A tensioning roller takes the slack out of a cord in a robot's forearm, and this part is the fixed journal it turns on. Measured from the face of the steel lever that carries it, the acetal roller fills 0.1 to 8.1 mm, and its groove is centred at 6 mm. The roller's bore is 4 mm. An M2 x 10 screw passes through a 0.3 mm washer and this part into the lever, which is tapped through its 1.9 mm thickness. The cord pulls up to 91 N but is bent by only about 6 degrees, so the side load is near 10 N. It runs dry, and the roller must stay free when the screw is tight. Make 200 a year.

The screw has to clamp something solid while the roller stays loose, so the sleeve must be longer than the roller's far face at 8.1 mm. I make it 8.2 mm, which leaves 0.1 mm of play at each end. The screw then reaches 1.5 mm into the lever without coming through.

The outside is 3.95 mm, a running fit in the 4 mm bore, and the bore is 2.1 mm for the M2 screw. Brass turns cleanly at this size and runs dry against acetal without rusting. The load of 10 N at 6 mm bends the sleeve by 60 N mm, about 11 MPa. The 0.15 mm chamfers are small, to keep a broad face on the lever.

The model, in FreeCAD:

```python
"""Jockey sleeve. Z = 0 bears on the lever."""

import FreeCAD as App
import Part
from FreeCAD import Vector

RUN = 0.05  # off the shaft of a running fit
JOCKEY_SLEEVE = 8.2
SLEEVE_D = 4


def ends(part, end):
    """The round edges of both end faces."""
    return [
        e for e in part.Edges
        if isinstance(e.Curve, Part.Circle)
        and min(abs(e.CenterOfMass.z), abs(e.CenterOfMass.z - end)) < 1e-4
    ]


def bush(bore, d, end, edge):
    part = Part.makeCylinder(d / 2, end).cut(Part.makeCylinder(bore / 2, end))
    return part.makeChamfer(edge, ends(part, end))


result = bush(2.1, SLEEVE_D - RUN, JOCKEY_SLEEVE, edge=0.15)
Part.show(result)
```
